This part is the rear upright of a roll cage on a 0.96 kg contest robot, one on each side. It ties the controller, deck, air tank and roof together.

Heights from the lowest pin, all on one straight line:
- 0: controller pin
- 16 mm: deck pin
- 48 mm: a 4 mm air hose passes through
- 64 mm: tank pin
- 80 mm: roof pin

Further requirements:
- Pins suit 4.9 mm holes; their collars are 5.5 across.
- The upright fills one layer 8 mm thick between its neighbours.
- When the robot lies on its side, half its weight, 4.7 N, pushes sideways at the roof pin.
- Pupils move fittings in steps of 8 mm, up to 16 mm beyond the outermost pins.
- 2 a year.

Every named height is a multiple of 8 mm, and fittings must be able to move by the same step. So the upright is a straight beam with a hole at every step. From 16 mm below the lowest pin to 16 mm above the highest makes fifteen holes and a length of 119.4 mm.

I print it in tough resin, lying flat, so that the holes stand upright and come out round. They are 4.9 across, with counterbores of 6.1 x 0.9 for the pins' collars and barbs. The hose passes through one of them without a special opening.

The beam is 7.4 wide and 7.8 thick. Lying on its side, the robot bends it at the deck pin by 4.7 x 64 = 301 N mm. The section through a hole has about 19 mm³, so the stress is 16 MPa. Shallow pockets lie between the holes.

CAD program (CadQuery, mm):

```python
"""Liftarm 15, lying along x: the origin is the middle of its lowest hole, 16 mm below the controller pin, and +x is up on the robot."""

import cadquery as cq

PITCH = 8.0
PLAY = 0.1  # off every outer face
HOLE_D = 4.9
CBORE_D, CBORE_H, LEAD_IN = 6.1, 0.9, 0.2  # for the collar and the barbs of a stock pin
WIDE = PITCH - 2 * PLAY  # one module
ARM_W = 7.4


def hole_mouth():
    """(radius, depth) from a face into a pin hole: a counterbore and a lead-in."""
    return [(0, -PLAY), (CBORE_D / 2, -PLAY), (CBORE_D / 2, CBORE_H), (HOLE_D / 2 + LEAD_IN / 2, CBORE_H), (HOLE_D / 2, CBORE_H + LEAD_IN)]


def pin_hole(length=WIDE):
    """A pin hole along z, with a counterbore at each end."""
    half = [(r, length / 2 - depth) for r, depth in hole_mouth()]
    profile = [(r, -z) for r, z in half] + half[::-1]
    return cq.Workplane("XZ").polyline(profile).close().revolve(360, (0, 0, 0), (0, 1, 0))


count = 14
length = count * PITCH

holes = [(i * PITCH, 0) for i in range(count + 1)]
gaps = [((i + 0.5) * PITCH, 0) for i in range(count)]

outline = cq.Sketch().rect(3.0, 5.0).push([(-PITCH / 2, 0), (PITCH / 2, 0)]).circle(ARM_W / 2, mode="s")
dimple = (
    cq.Workplane("XY", origin=(0, 0, -WIDE / 2))
    .placeSketch(outline)
    .extrude(CBORE_H)
    .mirror("XY", union=True)
    .val()
)
pin = pin_hole().val()

piece = (
    cq.Workplane("XY")
    .center(length / 2, 0)
    .slot2D(length + ARM_W, ARM_W)
    .extrude(WIDE / 2, both=True)
    .cut(cq.Workplane("XY").pushPoints(holes).eachpoint(lambda loc: pin.moved(loc), True))
    .cut(cq.Workplane("XY").pushPoints(gaps).eachpoint(lambda loc: dimple.moved(loc), True))
)

result = piece
```
